When a valve's stem rises, it lifts the disc through a two-part ring, and this nut holds that ring down in the disc. Take the ring's top face as zero: the ring is 52 mm across and the nut must clamp it firmly. The disc offers an M60x2 inside thread from 0 to 18 mm, a clear 61 mm bore above that, and ends at 33.4 mm. An M8 set screw comes in from the side, centred at 23 mm, and should keep the nut from backing out. The stem, 40 mm in diameter, passes through and should help to keep the disc upright, though the disc must still rock by about 0.3°. Lifting against trapped pressure loads the nut with 66 kN. It lives in water or steam at up to 185 °C, and we use 400 a year.

Stainless steel 304 bar stands the wet heat, and the whole shape is turned before two flats are milled.

The M60x2 thread is 18 mm long. Counting half its length as metal, less the chamfer, 66 kN shears it at about 42 MPa. Above it the nut is necked to 57 mm for 16 mm. The set screw stands in that neck, so if the nut loosens, its thread runs up against the screw after about 1 mm.

The head is 74 mm across and 12 mm high, with flats of 65 mm for a spanner. Its underside is at 34 mm, 0.6 mm clear of the disc, so tightening clamps the ring and not the disc's end.

The 40.4 mm bore runs the full 46 mm. It guides the stem well above its tip and leaves the play for rocking.

CAD program (FreeCAD, mm):

```python
"""Disc nut."""

import FreeCAD as App
import Part
from FreeCAD import Vector

GUIDE_BORE = 40.4  # the disc's own pocket round the stem's tip, below the ring, has the same bore
DISC_THREAD = 60
DISC_THREAD_L = 18
DISC_NUT_L, DISC_NUT_D, DISC_NUT_H, DISC_NUT_FLATS, DISC_NUT_NECK = 34, 74, 12, 65, 57

thread, head, bore, top = DISC_THREAD / 2, DISC_NUT_D / 2, GUIDE_BORE / 2, DISC_NUT_L + DISC_NUT_H
neck = DISC_NUT_NECK / 2

profile = Part.makePolygon([Vector(0, r, z) for r, z in [
    (thread - 1.5, 0), (thread, 1.5), (thread, DISC_THREAD_L),
    (neck, DISC_THREAD_L), (neck, DISC_NUT_L),
    (head, DISC_NUT_L), (head, top - 1), (head - 1, top),
    (bore, top), (bore, 0), (thread - 1.5, 0),
]])
flats = Part.makeBox(
    DISC_NUT_D + 1, DISC_NUT_FLATS, top,
    Vector(-(DISC_NUT_D + 1) / 2, -DISC_NUT_FLATS / 2, 0),
)
nut = Part.Face(profile).revolve(Vector(0, 0, 0), Vector(0, 0, 1), 360).common(flats)

result = nut
Part.show(result)
```
